Inside each cable terminal of a circuit breaker, a threaded piece must hold the terminal's collar to a copper tongue and serve as the bed for the cable. There are six terminals per breaker, so 600,000 pieces a year.

Take the tongue's front face as datum. The tongue is 10.8 mm wide and 14 mm long. The collar round it is also 14 mm long. Its opening is 11.6 mm wide up to 4.8 mm above the datum and then narrows to 10.5 mm, where the cable's space begins.

An M4 × 10 screw comes from behind at the centre of the tongue. It passes through 5.9 mm of washer, collar and tongue before it reaches this piece, and must not touch the cable. No tool can hold the piece while the screw is turned.

The cable, copper or aluminium, is pressed on to it with about 3,100 N. Part of the 40 A current passes through. The air is dry.

This is a nut that must not turn and a flat bed that must not dent, so I blank it from S355 steel and tap it M4. It is tinned, because copper or aluminium cable lies directly on it.

It measures 14 × 11 mm. The 11 mm width leaves 0.3 mm on each side in the collar. The 14 mm length cannot swing round in an opening of 11.6 mm, so no spanner is needed. Corners of 2.5 mm radius lead it in from the open end.

The thickness is 4.5 mm. The screw enters by 10 − 5.9 = 4.1 mm, which engages 4.1/0.7 = 5.9 turns and stops 0.4 mm short of the cable.

Steel conducts less well than copper, but the path is short and broad. Even if all 40 A crossed it, spread evenly over about 136 mm², the loss would be 40² × 0.0002 × 4.5/136 = 0.01 W.

The part in FreeCAD (millimetres):

```python
"""Collar nut."""

import FreeCAD as App
import Part
from FreeCAD import Vector

TONGUE_W = 10.8
COLLAR_L = 14
NUT_T = 4.5

width = TONGUE_W + 0.2
radius = 2.5
d = 4

blank = Part.makeBox(COLLAR_L, width, NUT_T, Vector(-COLLAR_L / 2, -width / 2, 0))
corners = [e for e in blank.Edges if e.BoundBox.ZLength > NUT_T / 2]
blank = blank.makeFillet(radius, corners)

hole = Part.makeCylinder(d / 2, NUT_T + 2, Vector(0, 0, -1))

result = blank.cut(hole)
Part.show(result)
```
